The winding of a small spindle motor must be insulated from its earthed iron core. Each of the core's 12 slots gets one lining, which makes 36,000 a year.

The slot runs straight through 60 mm of iron. Measured from the motor's axis, it starts at 16 mm, where it is 5.3 mm wide, and ends in a flat floor at 24 mm, where it is 9.5 mm wide before its 1.5 mm corner radii. A 2 mm mouth opens toward the axis.

Thirty-six wires of 0.85 mm are drawn in through the mouth. A U-shaped strip then closes it, with legs that reach 3 mm into the slot and lie inside the lining. The coil ends begin 3 mm beyond each face of the core.

The supply is 220 V from an inverter. The wound core is varnished and oven-cured. The slot has only 57 mm² of room, so leave as much as possible for copper.

The lining has to part wire from iron in the slot and at the core's sharp end edges, while taking little room. I use 0.25 mm polyester film, cut on a steel-rule die and folded hot into a U that follows the slot's walls and floor.

Voltage doesn't call for more: at a cautious 20 kV/mm the film stands 5 kV, and the supply peaks at 220 x 1.414 = 311 V. It takes about 6 of the slot's 57 mm², and twice the thickness would take about 11.

The U is open toward the mouth so that the wires can enter. Its legs run right up to the slot's inner end at 16 mm, so the closing strip laps them over its full 3 mm and leaves no bare iron beside the wires.

The length is 64 mm. The 2 mm standing out at each end keeps the wires off the core's edges and stops 1 mm short of the coil ends.

CAD program (FreeCAD, mm):

```python
"""Slot liner."""

from math import cos, radians, tan

import FreeCAD as App
import Part
from FreeCAD import Vector

CORE_L = 60
SLOTS = 12
SLOT_FROM = 16
SLOT_TO = 24
SLOT_R = 1.5
TOOTH_W = 3.2
LINER_T = 0.25
CUFF_L = 2


def slot_half_width(x, inset=0):
    """Half the width of a stator slot at x; the teeth between the slots are parallel."""
    half_pitch = radians(180 / SLOTS)
    return x * tan(half_pitch) - (TOOTH_W / 2 + inset) / cos(half_pitch)


def slot(start, inset=0):
    """A stator slot along +x from start, or the room that lies inset from its walls."""
    end = SLOT_TO - inset
    side = [(x, slot_half_width(x, inset)) for x in (end, start)]
    points = [Vector(x, y, -CUFF_L) for x, y in side]
    points += [Vector(x, -y, -CUFF_L) for x, y in side[::-1]]
    profile = Part.Face(Part.makePolygon(points + points[:1]))
    room = profile.extrude(Vector(0, 0, CORE_L + 2 * CUFF_L))
    corners = [
        e for e in room.Edges
        if e.BoundBox.ZLength > 1 and abs(e.CenterOfMass.x - end) < 1e-4
    ]
    return room.makeFillet(SLOT_R - inset, corners)


liner = slot(SLOT_FROM).cut(slot(SLOT_FROM, LINER_T))

result = liner
Part.show(result)
```
